This is the left long wall of a mobile robot's welded frame. y runs forward from the drive axle, z up from the floor.

- Stands on a base plate at z 64; carries a 10 x 24 steel rail along its top, outside, under a deck at z 273.
- Bulkheads meet it at y -188 and 156. Beyond them laser scanners look out between z 213 and 243.
- A cross bar, 70 x 15, passes at y -355, underside z 105. It swings about z 88 on the centre line, 130 from the wall's outer face; the wall must stop it at 2°.
- A column foot bolts on with M8 at y 286 and 356, z 260, dowels 6 at y 302 and 340. It brings 115 N m of pitching.
- M12 sensors: y -150, z 132 and 200.
- Cable grommets, 30: (372, 175), (-218, 182), (-255, 160); one of 8 at (255, 261).
- M4 fixings: (130, 192), (-375, 200), (-385, 182), (-299, 142).
- Grease access near (65, 145).
- 300 a year.

A flat wall with many openings and welds on all sides suits laser-cut S355, 3 mm thick. One cut gives every port and slot its place, and nothing is bent.

The wall is 804 long and ends at z 272, 1 mm under the deck, so that only the rail bears it. Two open-ended slots clear the scan plane and leave an arm 29 high above each. The front arm carries the column: with the rail its section modulus at the lower edge is about 1,080 mm³, so 115 N m gives 107 MPa, and a little more at the bolt holes. The arm's root has a radius of 20, because the stress peaks in that corner.

The cross bar's slot is 75 wide, 2.5 clear on each side. Its top is at z 124.6, where the bar's upper face arrives at 2°, so the slot itself is the stop.

One window of 90 x 66 lets a grease gun in; a second, 140 x 90, lies ahead of it. The M4 holes are 5.4, for self-clinching nuts.

The part in CadQuery (millimetres):

```python
"""Left spine."""

import math
import cadquery as cq

COVER_T = 3
FLOOR_Z = 213
DECK_TOP = 282
DECK_T = 6
DECK_Z = DECK_TOP - COVER_T - DECK_T
BASE_Z = 58
BASE_T = 6
BASE_TOP = BASE_Z + BASE_T
WALL_T = 3
SPINE_X, SPINE_END, SPINE_ARM_Z, SPINE_ROOT_R = 127, 402, 243, 20  # inner face
SPINE_FACE = SPINE_X + WALL_T
SPINE_WINDOWS = [((65, 145), (90, 66)), ((250, 133), (140, 90))]  # middle and size, in y and z; the jack's screw is greased through the first
DECK_RAIL = (10, 24)
WALL_TOP = DECK_Z - 1
JACK_Y, BAY = -25, (-185, 153)
WAIST = (BAY[0] - WALL_T, BAY[1] + WALL_T)
GROMMET_D = 30
FRONT_PORT, DATA_PORT, REAR_PORT = (372, 175), (-218, 182), (-255, 160)  # y, z in the spines
SPINE_PORTS = [FRONT_PORT, DATA_PORT, REAR_PORT]
START_PORT = (255, DECK_Z - DECK_RAIL[1] / 2)
LEAD_HOLE_D = 8
CLIP_Y = 130
CLIP_Z = 192
REAR_CLIP = (-375, 200)
CASTOR_Y = 355
CASTOR_H = 105
ROCKER_T = 15
CROSS_BAR_W = 70
CROSS_BAR_PLAY = 2.5
SWING = 2
PIVOT_Z = 88
DOWEL_D = 6
STROKE, RAISED = 60, 25
POST_Y = 125
CASE_H = 41
LID_T = 14
LID_Z = BASE_TOP + CASE_H
NUT_FLANGE_T = 10
NUT_Z = LID_Z + LID_T + 1 + RAISED
YOKE_Z = NUT_Z + NUT_FLANGE_T
YOKE_END_T = 12
POST_Z = YOKE_Z + YOKE_END_T
LIMIT_D, LIMIT_Y, LIMIT_EARLY = 12, JACK_Y - POST_Y, 2  # M12 x 1; they see the yoke so far before each hard stop
LIMIT_Z = (YOKE_Z - RAISED + LIMIT_EARLY, POST_Z + STROKE - RAISED - LIMIT_EARLY)
UPRIGHT_WING = 24
FOOT_Z = WALL_TOP - UPRIGHT_WING / 2
FOOT_BOLTS, FOOT_DOWELS = [(y, FOOT_Z) for y in (286, 356)], [(y, FOOT_Z) for y in (302, 340)]
CONVERTER_AT = (-342, 162)
CONVERTER_EARS = [(-43, -20), (43, 20)]
CLEAR = {3: 3.4, 4: 4.5, 5: 5.5, 6: 6.6, 8: 9}
CLINCH_D = 5.4


def cos(degrees):
    return math.cos(math.radians(degrees))


def tan(degrees):
    return math.tan(math.radians(degrees))


def around(centre, spots):
    return [(centre[0] + x, centre[1] + y) for x, y in spots]


def window(middle, size, radius):
    """A round-cornered opening through the wall, in y and z."""
    return cq.Workplane("YZ").center(*middle).rect(*size).extrude(-WALL_T).edges("|X").fillet(radius)


SWING_STOP_Z = PIVOT_Z + (CASTOR_H + ROCKER_T - PIVOT_Z) / cos(SWING) + SPINE_FACE * tan(SWING)
SLOT_H = ROCKER_T + 2 * SPINE_FACE * tan(SWING) + CROSS_BAR_PLAY

# The spine seen from the side, in y and z. The scan plane passes through its two slots.
outline = [
    (-SPINE_END, BASE_TOP),
    (SPINE_END, BASE_TOP),
    (SPINE_END, FLOOR_Z),
    (WAIST[1], FLOOR_Z),
    (WAIST[1], SPINE_ARM_Z),
    (SPINE_END, SPINE_ARM_Z),
    (SPINE_END, WALL_TOP),
    (-SPINE_END, WALL_TOP),
    (-SPINE_END, SPINE_ARM_Z),
    (WAIST[0], SPINE_ARM_Z),
    (WAIST[0], FLOOR_Z),
    (-SPINE_END, FLOOR_Z),
]

LIMIT_SEATS = [(LIMIT_Y, z) for z in LIMIT_Z]

# For the cable clips and the converter.
SPINE_NUTS = [(CLIP_Y, CLIP_Z)] + around(CONVERTER_AT, [(y, -z) for y, z in CONVERTER_EARS]) + [REAR_CLIP]

wall = (
    cq.Workplane("YZ")
    .polyline(outline)
    .close()
    .extrude(-WALL_T)
    .edges(cq.selectors.BoxSelector((-WALL_T, WAIST[0] - 1, SPINE_ARM_Z - 1), (0, WAIST[1] + 1, SPINE_ARM_Z + 1)))
    .fillet(SPINE_ROOT_R)
)

# this slot's top ends the cross bar's swing
wall = wall.cut(window((-CASTOR_Y, SWING_STOP_Z - SLOT_H / 2), (CROSS_BAR_W + 2 * CROSS_BAR_PLAY, SLOT_H), WALL_T / 2))
for middle, size in SPINE_WINDOWS:
    wall = wall.cut(window(middle, size, SPINE_ROOT_R))

for spots, d in [
    (SPINE_PORTS, GROMMET_D),
    ([START_PORT], LEAD_HOLE_D),
    (SPINE_NUTS, CLINCH_D),
    (FOOT_BOLTS, CLEAR[8]),
    (FOOT_DOWELS, DOWEL_D),
    (LIMIT_SEATS, LIMIT_D),
]:
    wall = wall.pushPoints(spots).hole(d)

result = wall
```
